When a robot's wrist is lowered onto its forearm, a hollow gear shaft has to plug blind into the end of a drive tube, and this is the coupling on the tube, 300 a year. From the coupling's mouth inward, the gear shaft has a Ø38.45 land with an O-ring up to 8.5 mm, a 36-tooth module 1 external spline from 20 to 34 mm and a Ø33 nose that ends at 44 mm, while the tube, Ø40 with a 2 mm wall, starts at 46 mm. The joint turns at up to 2,170 rpm with 10 N m at peak, must keep its grease for life at both ends of the spline, and during assembly a bearing of Ø45 bore has to slide on over the coupling, which then has to pass through a Ø47 bore.

The joint must find itself, run true and not wear. A cone from Ø41.5 to Ø38.5 at the mouth catches the gear shaft. A ground Ø38.5 bore then guides it on its land with 0.05 mm of play, 0.025 mm to each side. The gear shaft's teeth are 0.04 mm thinner than the broached gaps, so the flanks touch sooner, 0.02 mm × cos 20° = 0.019 mm off centre. It is they that hold the tube's end true, and they carry its weight, about 11 N with half the tube, besides the torque: 10 N m ÷ 0.018 m = 560 N, shared by 36 teeth.

Light as that is, small movements could fret the flanks in a joint that is never regreased. I use 16MnCr5, turned, broached and case-hardened.

The gear shaft's own O-ring closes the mouth. At the back, a Ø39 groove 4.5 mm wide holds a second O-ring that grips the Ø33 nose, so the grease stays between the two.

The outside is Ø44, which clears the Ø47 bore by 1.5 mm all round, and the bearing's Ø45 by 0.5 mm; the weld must not stand out beyond Ø44 either. The rear is bored Ø40.1 for 12 mm, and the tube slips in and is welded there. A weld on a hardened case would crack, so these 12 mm are masked from the carbon, inside, outside and on the end face, and stay soft. Overall length is 58 mm.

The part in build123d (millimetres):

```python
"""Bend socket: the coupling on the tube. Its mouth is at z = 72, and Z runs inward from there, toward the tube."""

import math
from collections import namedtuple
from build123d import *

SLOT_LEAD = 0.3
BACKLASH = 0.04
Stage = namedtuple("Stage", "teeth angle rim hub bearing seat seal tube spline")
BEND_STAGE = Stage(44, 222.7, (171, 187), 60, "6909", 196, (45, 60, 7), (40, 2), (1, 36))
WELD_SPIGOT = 12
WELD_PLAY = 0.1
STUB = 0.85
BEND_QUILL_END = 116
PITCH = {3: 0.5, 4: 0.7, 5: 0.8, 6: 1, 8: 1.25, 10: 1.5, 12: 1.75, 16: 2, 20: 2.5}
DRILL_POINT = 140
WAYS = {"+X": Vector(1, 0, 0), "-X": Vector(-1, 0, 0), "+Y": Vector(0, 1, 0), "-Y": Vector(0, -1, 0), "+Z": Vector(0, 0, 1), "-Z": Vector(0, 0, -1)}


def cos(degrees):
    return math.cos(math.radians(degrees))


def sin(degrees):
    return math.sin(math.radians(degrees))


def toward(up):
    return WAYS[up] if isinstance(up, str) else up


def facing(up, point=(0, 0, 0)):
    """The plane through a point that looks the way of up."""
    return Plane(origin=point, x_dir=WAYS["+Y" if up[1] == "X" else "+X"] if isinstance(up, str) else None, z_dir=toward(up))


def spot(axis, u, v, h):
    """The point at h along an axis; u and v are the other two coordinates, in order."""
    return {"X": (h, u, v), "Y": (u, h, v), "Z": (u, v, h)}[axis]


def spaced(count, first=0):
    return [first + 360 * k / count for k in range(count)]


def corners(width, height, r=0, at=(0, 0)):
    return [(at[0] + su * width / 2, at[1] + sv * height / 2, r) for su, sv in ((1, 1), (-1, 1), (-1, -1), (1, -1))]


def outline(points, place):
    """A face through corners (u, v) or (u, v, radius); place turns each into a point."""
    face = Face(Wire.make_polygon([place(*p[:2]) for p in points]))
    for p in points:
        if len(p) > 2 and p[2]:
            face = face.fillet_2d(p[2], [face.vertices().sort_by_distance(place(*p[:2]))[0]])
    return face


def slab(axis, start, end, points, draft=0, edge=0, mode=Mode.ADD):
    """Extrudes an outline from start to end along an axis; it narrows by draft, and its far edge is rounded."""
    way = WAYS[("+" if end > start else "-") + axis]
    face = outline(points, lambda u, v: spot(axis, u, v, start))
    with BuildPart(mode=Mode.PRIVATE) as prism:
        extrude(face if face.normal_at().dot(way) > 0 else -face, abs(end - start), dir=way, taper=draft)
        if edge:
            fillet(prism.faces().sort_by(Axis((0, 0, 0), way))[-1].edges(), edge)
    add(prism.part, mode=mode)


def turned(axis, profile, at=(0, 0), mode=Mode.ADD):
    """Revolves a profile of (radius, height) corners about an axis."""
    revolve(outline(profile, lambda r, h: spot(axis, at[0] + r, at[1], h)), Axis(spot(axis, *at, 0), WAYS["+" + axis]), mode=mode)


def walk(steps):
    """The corners of (diameter, from, to) steps; a gap between two steps is a taper."""
    return list(dict.fromkeys((d / 2, z) for d, a, b in steps for z in (a, b)))


def stepped(outside, inside=(), lead=0.5):
    """The profile of a turned piece from steps in rising order, with a lead-in on each outer corner."""
    points = walk(outside) + (walk(inside)[::-1] or [(0, outside[-1][2]), (0, outside[0][1])])
    points = [p for p, q in zip(points, points[1:] + points[:1]) if p != q]
    profile = []
    for before, p, after in zip(points[-1:] + points[:-1], points, points[1:] + points[:1]):
        a, b = Vector(*before) - Vector(*p), Vector(*after) - Vector(*p)
        if p[0] > 4.5 and b.cross(a).Z > 0 and min(a.length, b.length) > 2 * lead and abs(a.dot(b)) < 1e-6:
            profile += [tuple(Vector(*p) + e.normalized() * lead)[:2] for e in (a, b)]
        else:
            profile.append(p)
    return profile


Holes = namedtuple("Holes", "name up points d depth kind rise fine", defaults=("drill", 0, 0))  # kind: drill, flat, tap or ream; rise: metal above the points; fine: a fine pitch
Seat = namedtuple("Seat", "name up floor d rise lead core", defaults=(0, 0))  # a round face or bore; lead: the height of its chamfered mouth; core: what stays in its middle
Pad = namedtuple("Pad", "name up floor size rise r")  # a face or pocket with corners of radius r
Slot = namedtuple("Slot", "name up floor size rise along")  # round-ended, with a chamfered mouth; size: width and length


def drilled(holes):
    """Diameter and depth of the drill that opens these holes."""
    if holes.kind == "tap":
        pitch = holes.fine or PITCH[holes.d]
        return round(holes.d - pitch, 2), holes.depth + 2 * pitch
    return (holes.d - 0.3, holes.depth + 1) if holes.kind == "ream" else (holes.d, holes.depth)


def machine(cuts):
    """Takes the seats, pads and holes out of the piece in hand."""
    tools = []
    for cut in cuts:
        with BuildPart(mode=Mode.PRIVATE) as tool:
            if isinstance(cut, Pad):
                slab("Z", 0, cut.rise, corners(*cut.size, cut.r))
            elif isinstance(cut, Slot):
                with BuildSketch():
                    SlotOverall(*cut.size[::-1], rotation=facing(cut.up).x_dir.get_signed_angle(cut.along, WAYS[cut.up]))
                extrude(amount=cut.rise - SLOT_LEAD)
                extrude(tool.faces().sort_by(Axis.Z)[-1], 2 * SLOT_LEAD, taper=-45)
            elif isinstance(cut, Seat):
                r, mouth = cut.d / 2, [(cut.d / 2, cut.lead - 0.8), (cut.d / 2 + 0.8, cut.lead), (cut.d / 2, cut.lead + 0.01)] * bool(cut.lead)
                turned("Z", [(cut.core / 2, 0), (r, 0), *mouth, (r, cut.rise), (cut.core / 2, cut.rise)])
            else:
                d, depth = drilled(cut)
                tip = 0 if cut.kind == "flat" else d / 2 / math.tan(math.radians(DRILL_POINT / 2))
                below = [(d / 2, -cut.depth), (d / 2, -depth)] * (d != cut.d)
                turned("Z", [(0, cut.rise + 0.5), (cut.d / 2, cut.rise + 0.5), (cut.d / 2, -cut.depth), *below, (0, -depth - tip)])
        tools += [tool.solid().moved(facing(cut.up, p).location) for p in (cut.points if isinstance(cut, Holes) else [cut.floor])]
    add(tools, mode=Mode.SUBTRACT)


def involute(module, teeth, radius, backlash):
    """Half the angle, in radians, that a 20 degree tooth takes at a radius."""
    pitch = module * teeth / 2
    roll = lambda r: math.tan(a := math.acos(min(1, pitch * cos(20) / r))) - a
    return (math.pi * module / 2 - backlash) / (2 * pitch) + roll(pitch) - roll(radius)


def spur_teeth(module, teeth, start, end, mode=Mode.SUBTRACT):
    """Cuts the gaps of a spur gear whose first tooth points along X."""
    pitch = module * teeth / 2
    root, tip = pitch - 1.25 * module, pitch + module
    foot = max(root, pitch * cos(20))
    radii = [foot + (tip + 0.2 - foot) * t for t in (0, 0.15, 0.5, 1)]
    side = lambda r, way: Vector(r, 0, start).rotate(Axis.Z, way * math.degrees(math.pi / teeth - involute(module, teeth, r, BACKLASH)))
    flanks = [Edge.make_spline([side(r, way) for r in radii]) for way in (1, -1)]
    floor = [side(r, way) for r, way in [(foot, 1), *[(root, 1), (root, -1)] * (root < foot), (foot, -1)]]
    mouth = [side(radii[-1], 1), Vector(tip + 2, 0, start), side(radii[-1], -1)]
    gap = Face(Wire([*flanks, *[Edge.make_line(a, b) for run in (floor, mouth) for a, b in zip(run, run[1:])]]))
    with PolarLocations(0, teeth, 180 / teeth):
        add(Solid.extrude(gap, (0, 0, end - start)), mode=mode)


def spline_bore(module, teeth):
    """The corners of the broached bore that takes a hobbed spline whose first tooth points along X."""
    radii = [module * (teeth / 2 + height) for height in (-0.9, -0.45, 0, 0.55, 1.15)]
    flank = [(r, math.degrees(involute(module, teeth, r, 0))) for r in radii]
    return [(r * cos(a + way * half), r * sin(a + way * half)) for a in spaced(teeth) for way in (-1, 1) for r, half in flank[::-way]]


def spline_minor(module, teeth):
    return module * (teeth - 2) + 0.1


def mitre_gap(gear):
    """The corners of one gap at the heel, round from one tip to the other; the gap lies on X."""
    teeth, r = gear.teeth / cos(45), gear.module * gear.teeth / 2
    pitch = gear.module * teeth / 2
    flank = []
    for height in (STUB + 0.15, 0.6, 0.3, 0, -0.25, -0.5, -STUB - 0.2):
        radius = pitch + height * gear.module
        angle = math.pi / teeth - involute(gear.module, teeth, radius, BACKLASH)
        h = radius * math.cos(angle) - pitch
        flank.append(Vector(r + h * sin(45), radius * math.sin(angle), r - h * cos(45)))
    return [*flank, *[Vector(p.X, -p.Y, p.Z) for p in reversed(flank)]]


MITRE_RUN = (0.5, 1.1)


def mitre_teeth(gear):
    """Cuts straight teeth that run to the apex; the first tooth points along X."""
    gap = Solid.make_loft([Wire.make_polygon([p * share for p in mitre_gap(gear)]) for share in MITRE_RUN], ruled=True)
    with PolarLocations(0, gear.teeth, 180 / gear.teeth):
        add(gap, mode=Mode.SUBTRACT)


def keyway(width, to, start, end, mode=Mode.SUBTRACT):
    """A keyway along Z, on the side of +X."""
    slab("Z", start, end, corners(to, width, at=(to / 2, 0)), mode=mode)


def slots(seats):
    """Cuts round-ended slots that run along Z."""
    for seat in seats:
        with BuildSketch(facing(seat.up, seat.floor), mode=Mode.PRIVATE) as shape:
            SlotOverall(seat.size[1], seat.size[0], rotation=90)
        extrude(shape.sketch, seat.rise, dir=WAYS[seat.up], mode=Mode.SUBTRACT)


BEND_WELD = BEND_QUILL_END + 2
BEND_GROOVE = (107.5, 112)
BEND_MOUTH = 38.5
BEND_TOOTHING = (*BEND_STAGE.spline, 92, 106)
BEND_BROACHED = (*BEND_STAGE.spline, 72, BEND_WELD)
BEND_SOCKET = stepped([(44, BEND_BROACHED[2], BEND_WELD + WELD_SPIGOT)],
                      [(41.5, BEND_BROACHED[2], BEND_BROACHED[2]), (BEND_MOUTH, 75, 88), (spline_minor(*BEND_STAGE.spline), BEND_TOOTHING[2], BEND_GROOVE[0]), (39, *BEND_GROOVE),
                       (spline_minor(*BEND_STAGE.spline), BEND_GROOVE[1], BEND_WELD), (BEND_STAGE.tube[0] + WELD_PLAY, BEND_WELD, BEND_WELD + WELD_SPIGOT)])
profile = BEND_SOCKET
gears = ()
keyways = ()
cuts = ()
seats = ()
mitre = None
socket = BEND_BROACHED

with BuildPart() as piece:
    turned("Z", profile)
    for gear in gears:
        spur_teeth(*gear)
    if mitre:
        mitre_teeth(mitre)
    if socket:
        slab("Z", *socket[2:], spline_bore(*socket[:2]), mode=Mode.SUBTRACT)
    for way in keyways:
        keyway(*way)
    slots(seats)
    if cuts:
        machine(cuts)

result = piece.part
```
